- Needed: 120 a year, a left and a right one for each cabinet frame. The post is the upright top of a front corner, and holds the control panel and two electronics shelves.
- Heights are from the lower end of its centreline.
- Below: a 25 mm square tube that leans back 10° as it rises to this joint.
- Top: the frame ends at 273.6. A 25 mm square rail meets the rear face there and another the inner face, both centred at 261.1.
- Control panel: on the front face, M6 screws on the middle line at 44.3 and 244.6.
- Shelves: between the posts, one M6 screw each into the inner face, on its middle line, at 12.6 and 140.6. Allow 10 kg a shelf on four screws, 25 N each.
- Worst load: a sideways push bends its top with 50 N x 1.47 m = 74 N m.

This is a short post with screws from two directions, so I use the frame's square tube: 304, 25 mm with a 2.5 mm wall, sawn and drilled. The top is cut square. The foot is cut at 5°, half of the bend, to match the leaning tube's end.

All screws go into M6 rivet nuts in 9 mm holes, since a nut can't be held inside the closed tube. The front holes pass one wall. The shelf holes pass both side walls, although only the inner one gets a nut: the same post then fits left and right, and 120 a year are one part instead of two.

Those through holes are the weak section, because they cut the two walls that sideways bending strains most. They leave a section modulus of about 1,020 mm³. Even the full 74 N m gives only 73 MPa there, and 304 yields at about 205. The shelves' 25 N a screw hardly counts.

CAD program (CadQuery, mm):

```python
"""Head post."""

from math import cos, radians, tan
import cadquery as cq

HEIGHT = 1950
KNEE_Z = 547
TILT = 10
SLOPE_LENGTH = 1138
NECK_Z = KNEE_Z + SLOPE_LENGTH * cos(radians(TILT))
FRONT_T = 25
SIDE_T = 12
HEAD_H = HEIGHT - NECK_Z
HEAD_SCREWS = (41, HEAD_H - 41)
TUBE = 25
TUBE_WALL = 2.5
RIVET_NUT = (9, 12)
FRAME_TOP = HEIGHT - SIDE_T
FRONT_POST_Y = FRONT_T + TUBE / 2
MITRE_DROP = FRONT_POST_Y * tan(radians(TILT / 2))
CONTROLLER_Z = (1722, 1850)
CASE = (320, 250, 60)
SHELF_SCREW_Z = [z - CASE[2] / 2 - 15 for z in CONTROLLER_Z]


def square_tube(length, start=0):
    """The lower end is mitred by this angle about x."""
    rise = TUBE * tan(radians(start))
    below = (
        cq.Workplane("YZ")
        .polyline([(-TUBE, -rise), (TUBE, rise), (TUBE, -2 * TUBE), (-TUBE, -2 * TUBE)])
        .close()
        .extrude(TUBE, both=True)
    )
    return (
        cq.Workplane("XY", origin=(0, 0, -TUBE))
        .rect(TUBE, TUBE)
        .extrude(length + TUBE)
        .edges("|Z")
        .fillet(TUBE_WALL)
        .faces(">Z")
        .workplane()
        .rect(TUBE - 2 * TUBE_WALL, TUBE - 2 * TUBE_WALL)
        .cutThruAll()
        .cut(below)
    )


foot = NECK_Z - MITRE_DROP
head_holes = (
    cq.Workplane("XZ", origin=(0, -TUBE / 2, 0))
    .pushPoints([(0, s + MITRE_DROP) for s in HEAD_SCREWS])
    .circle(RIVET_NUT[0] / 2)
    .extrude(-2 * TUBE_WALL)
)
shelf_holes = (
    cq.Workplane("YZ")
    .pushPoints([(0, z - foot) for z in SHELF_SCREW_Z])
    .circle(RIVET_NUT[0] / 2)
    .extrude(TUBE, both=True)
)

result = square_tube(FRAME_TOP - foot, start=-TILT / 2).cut(head_holes).cut(shelf_holes)
```
